- Two of these, facing each other, form the shaft of a lift-out microplate magazine. One part must serve both sides.
- Datum: magazine's axis, z = 0 at the part's lower end.
- Plates: 127.76 x 85.48 mm, within 0.5 mm, 14.35 mm tall. At least 25 are stacked from z = -3 up. They are loaded by hand from above and slide down freely.
- Foot: holds the part in a recess of 140 x 95.6 mm, 13 mm deep, with three M3 x 8 screws from outside, at z = 6 and y = -36, 0 and 36. They pass through 4 mm of the foot.
- Handle: pivots on the outer face at y = 0, z = 381, on a shoulder screw with 4 mm of M4 thread.
- Cross bar: ties both walls together at the front, near z = 363.
- Height: the machine allows z = 525.
- Load: 20 N at the handle's pivot with a full magazine, or 80 N if the whole machine is lifted by it.
- Surroundings: 18 to 40 °C, wiped with 70% ethanol.
- Volume: 2,000 a year.

A plate needs the same guidance all the way down, so the wall has one constant section. At 2,000 a year that suits an extrusion in 6063-T6, sawn to 419 mm and finished on the mill. From z = -3 that gives 422 mm of stack, or 29 plates.

- **Section:** a channel whose 4.2 mm lips reach 9.6 mm round the plate's long sides. Two walls make a bore of 129.2 x 86.8 mm, about 0.7 mm of play a side.
- **Web:** 4 mm thick in the middle, equal to the handle screw's thread. There it stands 1.4 mm back from the guiding faces, so screw ends cannot touch a plate.
- **Both sides:** both lips have the cross bar's M4 thread, so a wall can be turned round.
- **Mouth:** the lips' upper corners are rounded to 12 mm, where hands go in.

Three slots of 51 x 9.5 mm go through the web. At 80 N the pivot's thread sees 80 / (4 x 4) = 5 MPa. Hard anodising resists the sliding plates.

The model, in build123d:

```python
"""Magazine wall. Its lower end, the brief's z = 0, is at z = 175 here."""

from build123d import *

NEST_L = 128.4
NEST_YS = (-91, -181)
FOOT_H = 10
HOUSING_X = 80
SHEET = 1.5
SOFFIT_Z = 71
TAIL_Y = 330
GATE_Z = 155
SOCKET_Y = 308
USB_X = -20
USB_HOLES = [(10.5, 0), (-10.5, 0)]
FLOOR_Z = 14
PLATE_T = 6
FRONT_Y = 24
REAR_Y = 264
SILL_Z = 94.5
SPINE_Z = 109
POST_T = 8
OUTER_X = HOUSING_X - SHEET
INNER_X, EDGE_X = OUTER_X - PLATE_T, OUTER_X - PLATE_T / 2
TOWER_Y, DECK_Z = FRONT_Y - PLATE_T, SPINE_Z + PLATE_T
BOARD_T = 1.6
BOARD_Z = 240
BOARD_GAP = 5
BOARD_HOLES = [(0, -11), *[(u, v) for u in (-61, 61) for v in (-50, 50)]]
MAGAZINE_YS = (87, 204)
BORE_X, BORE_Y, WALL_X, WALL_Y, LIP_X, WEB, LIP_R, RUN_OUT = 64.6, 43.4, 70, 47.6, 55, 4, 12, 0.1
WALL_Z, WALL_TOP, SLOT_ZS, SLOT_L, SLOT_W = 175, 594, (261, 367, 473), 51, 9.5
FRAME_X = 77
FRAME_Y = 51
BOSS_X = 81
STUD_Z = 169
HANDLE_Z = 556
HANDLE_W = 17
SLEEVE = 0.6
BAR_W = 18
BAR_T = 2
BAR_Z = HANDLE_Z - HANDLE_W / 2 - SLEEVE - BAR_W / 2
HEEL_Z = 165.5
DOG_GAP = 0.8
CAM_X = 73
CAM_Z = 151
CAM_D = 7.94
CAM_YS = (35, 275.5)
CAM_FLAG_R = 14
CAM_SPACER = 23
COUPLING_L = 16
COUPLING_HUB = 5
SEAT_BAR_Z = 143
LOCK_FRONT = (92, 77, 164.5)
GUIDE_H = 10
SHAFT_FLAT = 0.5
POST_Y = sum(MAGAZINE_YS) / 2
LIFT_RAIL_Y = POST_Y - POST_T / 2 - MAGAZINE_YS[0]
LIFT_NUT_Z = 44.5
LIFT_BLOCK_Z = 34
FORK_Z = 51
FORK_T = 2
LIFT_FLAG_X = 18
LIFT_HOME = 1
ARM_HOME = 5
BELT_X = 20
BELT_Z = 120
IDLER_Y = -5
DRIVE_Y = 314
CLAMP_Y = 7
CARRIER_BLOCK_Y = 12
FLAG_X = -20
BRIDGE_Z = DECK_Z + GUIDE_H
BRIDGE_T = 6
ARM_SCREW = (-34, -3.5)
ARM_BLOCK_Z = 264
SHELF_Z = 287
ARM_FLAG_X = -44
WRIST_CENTRES = 71.6
WRIST_BELT_Z = 254
WRIST_MOTOR_Z = 260
EAR_X = 40
EAR_Y = -34
WRIST_Y = -171
BEAM_Z, BEAM_TOP, POSTS, POST_H = 237, 249, ((-7, -55), (7, -55), (0, -139)), 38
LINK_Z = 222
BOX_X = 34
BOX_Y = 41
BOX_TOP = 230
BOX_COVER = 2
FINGER_Y = 45
FINGER_HOLES = ((-6, 196), (-6, 186), (16, 186))
BRACKET_X = 8.5
OVAL_Z = 211
WRIST_MOTOR_Y = WRIST_Y + WRIST_CENTRES
UP, DOWN, RIGHT, LEFT, BACK, FORE = (0, 0, 1), (0, 0, -1), (1, 0, 0), (-1, 0, 0), (0, 1, 0), (0, -1, 0)
SIDES = (1, -1)
CUT = Mode.SUBTRACT
UNDER = (Align.CENTER, Align.CENTER, Align.MAX)


def at(x, y, z, out=UP, x_dir=None):
    return Plane((x, y, z), x_dir=x_dir, z_dir=out).location


HERE, HALF_TURN = Location(), Rot(Z=180)
MAGAZINES = [Pos(Y=y) for y in MAGAZINE_YS]
FLANKS = [m * turn for m in MAGAZINES for turn in (HERE, HALF_TURN)]
LIFTS = [MAGAZINES[0], MAGAZINES[1] * HALF_TURN]
GRIPPER = Pos(Y=NEST_YS[0])
JAWS = [GRIPPER, GRIPPER * HALF_TURN]
CAMS = [Pos(CAM_X, 0, CAM_Z), Pos(-CAM_X, 0, CAM_Z) * Rot(Y=180)]
CAM_MOTORS = [c * at(0, REAR_Y + PLATE_T + CAM_SPACER, 0, FORE, LEFT) for c in CAMS]
COUPLINGS = [c * at(0, CAM_YS[1] - COUPLING_HUB, 0, BACK, LEFT) for c in CAMS]
COUPLING_BORES = ((CAM_D, COUPLING_HUB / 2), (4, COUPLING_L - COUPLING_HUB / 2))
PULLEYS = [Pos(BELT_X, DRIVE_Y, BELT_Z), at(0, WRIST_MOTOR_Y, WRIST_BELT_Z, DOWN, RIGHT)]
BOARD = at(0, REAR_Y + PLATE_T + BOARD_GAP, BOARD_Z, BACK, LEFT)
SENSORS = [*[at(-LIFT_FLAG_X, POST_Y - s * POST_T / 2, LIFT_NUT_Z + LIFT_HOME, (0, -s, 0), LEFT) for s in SIDES],
           at(FLAG_X, 316, DECK_Z, UP, LEFT), at(ARM_FLAG_X, TOWER_Y, BEAM_TOP + 12.5 + ARM_HOME, FORE, LEFT)]
PLATE_SENSOR = at(32, TOWER_Y, GATE_Z + 12, FORE, RIGHT)
HANDLE_PIN = at(WALL_X, 0, HANDLE_Z, RIGHT)


def square(u, v, across, along=None):
    """The four corners of a hole pattern."""
    return [(u + i * across / 2, v + j * (along or across) / 2) for i in SIDES for j in SIDES]


SCREWS = {
    "sides": ("Cap screw M3x10", [at(s * EDGE_X, y, FOOT_H, DOWN) for s in SIDES for y in (60, 228)]),
    "post": ("Cap screw M3x10", [at(x, POST_Y, FOOT_H, DOWN) for x in (-26, 18)]),
    "front bulkhead": ("Button screw M3x12", [at(s * EDGE_X, TOWER_Y, z, FORE) for s in SIDES for z in (34, 122, 148, 182)]),
    "rear bulkhead": ("Button screw M3x12", [at(s * EDGE_X, REAR_Y + PLATE_T, z, BACK) for s in SIDES for z in (34, 122)]),
    "spine": ("Button screw M3x12", [at(x, POST_Y, DECK_Z) for x in (-13, 20)]),
    "sills": ("Cap screw M3x20", [at(x, 0, SILL_Z, DOWN) for x in (-11, 20)], [Pos(Y=FRONT_Y - 3), Pos(Y=REAR_Y + 3)]),
    "board": ("Button screw M3x12", [BOARD * Pos(u, v, BOARD_T) for u, v in BOARD_HOLES]),
    "panel foot": ("Button screw M3x6", [at(s * 50, 277, FLOOR_Z + SHEET) for s in SIDES]),
    "panel top": ("Black screw M3x8", [at(x, TAIL_Y, SPINE_Z + 3, BACK) for x in (-29, -11)]),
    "usb": ("Button screw M2.5x4", [at(USB_X + x, SOCKET_Y, SOFFIT_Z, DOWN) for x, _ in USB_HOLES]),
    "housing": ("Black screw M3x8", [at(s * HOUSING_X, y, 128, (s, 0, 0)) for s in SIDES for y in (40, 61)]),
    "housing side": ("Black screw M3x8", [at(HOUSING_X, y, 22, RIGHT) for y in (84, 212)]),
    "front cover": ("Tapping screw 4.2x16", [at(s * 75, FRONT_Y, z, BACK) for s in SIDES for z in (200, 345)]),
    "rear cover": ("Tapping screw 4.2x16", [at(s * 73, REAR_Y, z, FORE) for s in SIDES for z in (227, 317)]),
    "lift sensors": ("Button screw M3x5", [s * Pos(10, 0, 1.5) for s in SENSORS[:2]]),
    "carrier sensor": ("Button screw M3x6", [SENSORS[2] * Pos(10, 0, 1.5)]),
    "arm sensor": ("Button screw M3x6", [SENSORS[3] * Pos(10, 0, 1.5)]),
    "plate sensor": ("Button screw M3x12", [PLATE_SENSOR * Pos(s * 5, 2, 7) for s in SIDES]),
    "lift motors": ("Cap screw M3x8", [at(x, y, FOOT_H, DOWN) for m in MAGAZINE_YS for x, y in square(0, m, 31)]),
    "lift rails": ("Cap screw M3x8", [o * at(0, LIFT_RAIL_Y - 3, z + k, FORE) for o, z in zip(LIFTS, (22, 42)) for k in (0, 60)]),
    "lift block": ("Cap screw M3x8", [at(x, LIFT_RAIL_Y - GUIDE_H - 5.5, z, FORE) for x, z in square(0, LIFT_BLOCK_Z, 15, 10)], LIFTS),
    "lift nut": ("Cap screw M3x12", [at(0, s * 8, FORK_Z + FORK_T) for s in SIDES], LIFTS),
    "fork": ("Cap screw M3x8", [at(0, 30, FORK_Z + FORK_T)], LIFTS),
    "carrier guide": ("Cap screw M3x8", [at(0, y, DECK_Z + 3) for y in (-1, 19, 119, 219, 319)]),
    "carrier motor": ("Button screw M2.5x10", [at(x, y, DECK_Z) for x, y in square(BELT_X, DRIVE_Y, 23)]),
    "bridge": ("Countersunk screw M3x8", [at(x, y, BRIDGE_Z + BRIDGE_T - 0.5) for x, y in square(0, CARRIER_BLOCK_Y, 15, 16)]),
    "idler": ("Button screw M3x25", [at(BELT_X, IDLER_Y, BELT_Z + 4.5)]),
    "belt clamp": ("Button screw M3x12", [at(BELT_X + 0.5, CLAMP_Y, BRIDGE_Z + BRIDGE_T)]),
    "rails": ("Button screw M3x25", [at(s * (NEST_L / 2 + SHEET), y, BRIDGE_Z + 3, (s, 0, 0)) for s in SIDES for y in (-5, 6)]),
    "ears": ("Button screw M3x16", [at(s * EAR_X, EAR_Y + 5, BRIDGE_Z + 3, (-s, 0, 0)) for s in SIDES]),
    "strips": ("Button screw M2.5x10", [at(s * (NEST_L / 2 + SHEET), y + k * 27, 125, (s, 0, 0)) for s in SIDES for y in NEST_YS for k in SIDES]),
    "pulley": ("Set screw M3x4", [at(6, 0, 7, RIGHT)], PULLEYS),
    "seat": ("Button screw M3x16", [at(EDGE_X, s * 31, SEAT_BAR_Z) for s in SIDES], FLANKS),
    "cam motor": ("Cap screw M2.5x30", [at(0, s * 14, -1.5, DOWN) for s in SIDES], CAM_MOTORS),
    "cam flag": ("Cap screw steel M3x16", [at(1.5 - CAM_FLAG_R, REAR_Y - 4.5, 0, LEFT)], CAMS),
    **{name: (f"Set screw M3x{length}", [at(d / 2 - SHAFT_FLAT + length, 0, z, RIGHT)], COUPLINGS)
       for name, length, (d, z) in zip(("shaft hub", "motor hub"), (4, 6), COUPLING_BORES)},
    "front blocks": ("Countersunk screw M3x20", [at(s * LOCK_FRONT[0], MAGAZINE_YS[0] + k * 8, 139, (s, 0, 0)) for s in SIDES for k in SIDES]),
    "rear blocks": ("Button screw M3x16", [at(s * INNER_X, y, 129, (-s, 0, 0)) for s in SIDES for y in (205, 250)]),
    "wall": ("Cap screw M3x8", [at(FRAME_X - 3, y, 181, RIGHT) for y in (-36, 0, 36)], FLANKS),
    "stud": ("Cap screw M4x5", [at(BOSS_X, 0, STUD_Z, RIGHT)], FLANKS),
    "dog": ("Set screw M4x8", [at(74.1, s * 17, HEEL_Z + DOG_GAP - 8, DOWN) for s in SIDES], FLANKS),
    "cross bar": ("Pan screw M4x6", [at(s * 61.5, -WALL_Y - BAR_T, BAR_Z, FORE) for s in SIDES], MAGAZINES),
    "arm guide": ("Cap screw M3x8", [at(0, TOWER_Y - 3, z, FORE) for z in (170, 230, 290)]),
    "arm block": ("Cap screw M3x16", [at(x, TOWER_Y - GUIDE_H - 13.5, z, FORE) for x, z in square(0, ARM_BLOCK_Z, 15, 16)]),
    "arm nut": ("Cap screw M3x16", [at(ARM_SCREW[0] + s * 8, ARM_SCREW[1], BEAM_TOP + 12.5) for s in SIDES]),
    "arm motor": ("Countersunk screw M3x12", [at(x, y, SHELF_Z, DOWN) for x, y in square(*ARM_SCREW, 31)]),
    "shelf": ("Button screw M3x12", [at(ARM_SCREW[0] + s * 9, FRONT_Y, SHELF_Z + POST_T / 2, BACK) for s in SIDES]),
    "beam": ("Cap screw M4x16", [at(0, y, BEAM_Z + 4.5, DOWN) for y in (-9, 2)]),
    "wrist motor": ("Cap screw M2.5x20", [at(x, y, WRIST_MOTOR_Z - 16.5, DOWN) for x, y in square(0, WRIST_MOTOR_Y, 23)]),
    "wrist pulley": ("Set screw M3x4", [at(0, WRIST_Y + 9.5, WRIST_BELT_Z + 7, BACK)]),
    "arm cover": ("Cap screw M3x8", [at(x, y, BEAM_TOP + POST_H + 2) for x, y in POSTS]),
    "link": ("Button screw M3x35", [at(s * 9, 11 - BOX_Y, LINK_Z, BACK) for s in SIDES], [GRIPPER]),
    "box covers": ("Black screw M3x8", [at(s * (BOX_X + BOX_COVER), k * 35, LINK_Z, (s, 0, 0)) for s in SIDES for k in SIDES], [GRIPPER]),
    "bracket": ("Button screw M2.5x8", [at(-28, s * 24, BOX_TOP) for s in SIDES], [GRIPPER]),
    "grip motor": ("Button screw M2.5x4", [at(BRACKET_X + 1.5, s * 14, OVAL_Z, RIGHT) for s in SIDES], [GRIPPER]),
    "grip cam": ("Set screw M3x3", [at(0, 0, OVAL_Z + 4.5)], [GRIPPER]),
    "finger": ("Cap screw M3x8", [at(x, -FINGER_Y - SHEET, z, FORE) for x, z in FINGER_HOLES], JAWS),
}


def screw_size(kind):
    return [float(n) for n in kind.split()[-1].lstrip("M").split("x")]


def seats(group, origin=HERE):
    """Where the heads of a group of screws bear, as seen from an origin."""
    _, places, origins = (*SCREWS[group], [HERE])[:3]
    return [origin.inverse() * o * p for o in origins for p in places]


def bore(places, d, depth):
    with Locations(*places):
        Cylinder(d / 2, depth, align=UNDER, mode=CUT)


def tap(*groups, origin=HERE, past=2):
    """Tapped holes that end past the screws' tips."""
    for group in groups:
        d, length = screw_size(SCREWS[group][0])
        bore(seats(group, origin), d, length + past)


def level(z):
    return Plane.XY.offset(z)


def side(x):
    return Plane.YZ.offset(x)


def front(y):
    return Plane.XZ.offset(-y)


def outline(*corners, mode=Mode.ADD):
    """A polygon in the open sketch; a corner's third number is its radius."""
    face = Face(Wire.make_polygon([c[:2] for c in corners]))
    for u, v, r in (c for c in corners if len(c) == 3):
        face = face.fillet_2d(r, [face.vertices().sort_by_distance((u, v, 0))[0]])
    add(face, mode=mode)


def both_halves(*half):
    return [*half, *[(-c[0], *c[1:]) for c in reversed(half)]]


WALL_SECTION = [(x, -y, *r) for y, x, *r in both_halves(
    (30, WALL_X - WEB, 8), (39, BORE_X, 8), (BORE_Y, BORE_X, 0.5),
    (BORE_Y, LIP_X, 0.8), (WALL_Y, LIP_X, 0.8), (WALL_Y, WALL_X, 4))]

with BuildPart() as p:
    with BuildSketch(level(WALL_Z)):
        outline(*WALL_SECTION)
    extrude(amount=WALL_TOP - WALL_Z)
    with BuildSketch(front(FRAME_Y)):
        x, z = LIP_X - RUN_OUT, WALL_TOP + RUN_OUT
        outline((0, z - 20), (x, z - 20), (x, z, LIP_R), (FRAME_X, z), (0, z + 20))
    extrude(amount=2 * FRAME_Y, mode=CUT)
    with BuildSketch(side(LIP_X)), Locations(*[(0, z) for z in SLOT_ZS]):
        SlotOverall(SLOT_L, SLOT_W, rotation=90)
    extrude(amount=WALL_X - LIP_X, mode=CUT)
    tap("wall", "cross bar", origin=FLANKS[0])
    tap("cross bar", origin=FLANKS[1])
    bore([HANDLE_PIN], 4, 6)

result = p.part
```
